- A small turning catch in a wooden rim needs something to turn on. The catch must stay where it is set and never rub on the fixing screw.
- Catch: 1.5 mm thick, 4.5 mm bore, its upper face 1 mm below the rim.
- Under it, a wave washer, 4.3 mm bore, 8 mm outside. It must be held at 0.8 mm high, where it presses with about 14 N.
- Under that, a fixed flat washer with a 2.2 mm bore, its top 3.3 mm below the rim.
- Screw: 2 mm countersunk brass wood screw, 90° head, 4 mm across. It clamps this part to the flat washer.
- Nothing may stand above the rim, since another rim closes 0.4 mm away.
- It shows when the box is open, and is used indoors.
- 400 a year, two to each box.

If the screw itself squeezed the stack, the friction would depend on how hard it was driven. A shouldered pivot takes that away. It is 3.3 mm long overall and stands on the flat washer. Below its 1 mm head are 2.3 mm: 1.5 mm for the catch and 0.8 mm for the pressed wave washer. The screw can then be fully tight.

The shank is 4.2 mm in diameter, which is free in both bores and leaves 1 mm of wall round the 2.2 mm screw hole. The head is 7 mm across and overlaps the catch's bore by 1.25 mm all round. Its 1 mm thickness just holds the 0.9 mm deep countersink, so the screw ends level with the rim.

Free-cutting brass bar suits it. Every diameter and the countersink are turned from the head end, and the part is parted off in the same chucking, then tumbled and polished.

The part in FreeCAD (millimetres):

```python
"""Catch pivot. The screw draws it tight on its washer. The catch turns under its head, and the wave washer's friction keeps the catch set."""

import FreeCAD as App
import Part
from FreeCAD import Vector

RIM_SCREW = (2, 12)
CLEAR = {2: 2.2, 2.2: 2.4, 2.5: 2.7}
CATCH_T = 1.5
PIVOT_D = 4.2
PIVOT_HEAD = 7
PIVOT_HEAD_T = 1
WAVE_GAP = 0.8
PIVOT_L = PIVOT_HEAD_T + CATCH_T + WAVE_GAP

DOWN = Vector(0, 0, -1)

head = Part.makeCylinder(PIVOT_HEAD / 2, PIVOT_HEAD_T, Vector(0, 0, 0), DOWN)
pivot = Part.makeCylinder(PIVOT_D / 2, PIVOT_L, Vector(0, 0, 0), DOWN)
hole = Part.makeCylinder(CLEAR[RIM_SCREW[0]] / 2, PIVOT_L, Vector(0, 0, 0), DOWN)
# 90 degree countersink, as deep as its radius
countersink = Part.makeCone(RIM_SCREW[0], 0, RIM_SCREW[0], Vector(0, 0, 0), DOWN)

result = head.fuse(pivot).removeSplitter().cut(hole).cut(countersink)
Part.show(result)
```
